The last gear of a compound planetary set turns a robot's forearm. It's an internal gear that the forearm's two half shells close round. All positions are along the axis from the motor's face.

- Four planets of 17 teeth, module 1.029, 25° pressure angle, sit on radius 14.4, from 21 to 31.5. The ratio needs 45 teeth here.
- The fixed ring's teeth end at 20.8. From there to 26.5 it surrounds this part with a 53.6 mm bore.
- The shells can grip it between 29.9 and 36.6, out to radius 36, and must turn with it.
- The planet carrier ends at 34.25. Its 5 mm dowel reaches 36.5 and needs a bearing hole.
- Torque: 5 N m rated, 8 N m peak, both ways, at 38°/s. Greased, indoors.
- Build rate: 50 a year.

Peak torque puts 8 / 0.0231 / 4 = 87 N on each planet's mesh. Over 10.2 mm of face that is 87 / (10.2 × 1.03 × 0.36) = 23 MPa, which suits PETG for short peaks.

The toothed part is 52.8 mm across, 0.4 mm clear all round in the fixed ring. That leaves about 2 mm behind the tooth roots. It starts at 21.3, 0.5 mm from the fixed teeth, and the tooth mouth has a lead-in for the planets.

To turn the shells I use a hexagon of 56 mm across flats and 6.5 mm length. Two half shells can close on it without screws, and at 8 N m its flats see only about 2 MPa.

A 1.9 mm floor closes the front. It starts 0.35 mm beyond the carrier, and its 5.2 mm hole guides the dowel.

The ring prints with the hexagon on the bed, so the teeth stand upright and need no supports.

The model, in build123d:

```python
"""Roll output ring."""

from functools import cache
from math import acos, cos, degrees, pi, radians, sin, sqrt, tan
from typing import NamedTuple
from build123d import *

SLIP = 0.1
RUN = 0.3
LEAD_IN = 0.5
DOWEL = (5, 12)
MODULE = 0.9
SUN = 15
PLANET = 17
OUTPUT_RING = 45
PRESSURE_ANGLE = 25
BACKLASH = 0.06
ORBIT = MODULE * (SUN + PLANET) / 2
STEP_MODULE = 2 * ORBIT / (OUTPUT_RING - PLANET)
ADDENDUM, DEDENDUM = 0.9, 1.15


class Train(NamedTuple):
    step: float  # where the planets' two steps meet
    end: float
    pin: float


ROLL_TRAIN = Train(step=21, end=31.5, pin=28)
END_PLAY = 0.25
CARRIER_PLATE = 2.5
OUTPUT_R = 26.4
ROLL_HEX = 56
ROLL_HEX_Z = (30, 36.5)
ADD = Mode.ADD
CUT = Mode.SUBTRACT
CENTRE = [(0, 0)]


def polar(r, angle):
    return r * cos(radians(angle)), r * sin(radians(angle))


def circle_of(r, count, start=0):
    return [polar(r, start + 360 * k / count) for k in range(count)]


def polygon(points):
    with BuildSketch() as sketch:
        Polygon(*points, align=None)
    return sketch.sketch


def hexagon(across_flats, at=(0, 0), turn=0):
    return polygon([(at[0] + x, at[1] + y) for x, y in circle_of(across_flats / sqrt(3), 6, turn)])


def toothed(count, flank, turn=0):
    """Teeth round a wheel. flank: (radius, half angle) from root to tip; its last three points lie on one arc."""
    edges = []
    for k in range(count):
        middle = turn + 360 * k / count
        rising, falling = ([polar(r, middle + side * a) for r, a in flank] for side in (-1, 1))
        edges += [Edge.make_line(*rising[:2])] if len(flank) > 3 else []
        edges += [Edge.make_three_point_arc(*rising[-3:]), Edge.make_line(rising[-1], falling[-1]), Edge.make_three_point_arc(*falling[:-4:-1])]
        edges += [Edge.make_line(falling[1], falling[0])] if len(flank) > 3 else []
        edges += [Edge.make_line(falling[0], polar(flank[0][0], middle + 360 / count - flank[0][1]))]
    return Sketch([Face(Wire(edges))])


def involute(module, count, root, tip, backlash, angle=PRESSURE_ANGLE):
    """The flank of a tooth."""
    pitch = module * count / 2
    base = pitch * cos(radians(angle))
    roll = lambda r: tan(acos(min(1, base / r))) - acos(min(1, base / r))
    start = max(root, base)
    radii = [root] * (root < base) + [start, 0.6 * start + 0.4 * tip, tip]
    return [(r, degrees(pi / 2 / count - backlash / 2 / pitch + roll(pitch) - roll(r))) for r in radii]


def annulus_room(module, count):
    """What a ring gear leaves open."""
    pitch = module * count / 2
    return toothed(count, involute(module, count, pitch - ADDENDUM * module, pitch + DEDENDUM * module, -BACKLASH))


def slab(sketch, z0, z1, mode=ADD, on=Plane.XY):
    extrude(on.offset(min(z0, z1)) * sketch, abs(z1 - z0), dir=on.z_dir, mode=mode)


def boss(d, z0, z1, at=CENTRE, mode=ADD, on=Plane.XY):
    with Locations(*[on.location * Pos(x, y, (z0 + z1) / 2) for x, y in at]):
        Cylinder(d / 2, abs(z1 - z0), mode=mode)


def turned(profile, at=CENTRE, mode=ADD, on=Plane.XY):
    """A profile of (radius, height), revolved at each place."""
    body = revolve(Plane.XZ * polygon(profile), Axis.Z, mode=Mode.PRIVATE)
    with Locations(*[on.location * Pos(x, y) for x, y in at]):
        add(body, mode=mode)


def seat(d, mouth, floor, at=CENTRE, on=Plane.XY, lead=LEAD_IN):
    """A bore with a lead-in at its mouth."""
    way = lead if floor > mouth else -lead
    turned([(0, mouth), (d / 2 + lead, mouth), (d / 2, mouth + way), (d / 2, floor), (0, floor)], at, CUT, on)


def output_floor(train):
    return train.end + END_PLAY + CARRIER_PLATE + 0.35


def ring_teeth(module, count, mouth, floor):
    """The teeth inside a ring, with a lead-in where the planets enter."""
    slab(annulus_room(module, count), mouth, floor, CUT)
    seat(module * (count - 2 * ADDENDUM) - SLIP, mouth, mouth + (2 if floor > mouth else -2), lead=0.7)


@cache
def make_roll_output_ring():
    """The carrier's dowel runs in its floor."""
    rear, floor = ROLL_TRAIN.step + RUN, output_floor(ROLL_TRAIN)
    with BuildPart() as ring:
        slab(hexagon(ROLL_HEX), *ROLL_HEX_Z)
        boss(2 * OUTPUT_R, rear, ROLL_HEX_Z[0])
        ring_teeth(STEP_MODULE, OUTPUT_RING, rear, floor)
        seat(DOWEL[0] + 0.2, floor, ROLL_HEX_Z[1], lead=0.3)
    return ring.part


result = make_roll_output_ring()
```
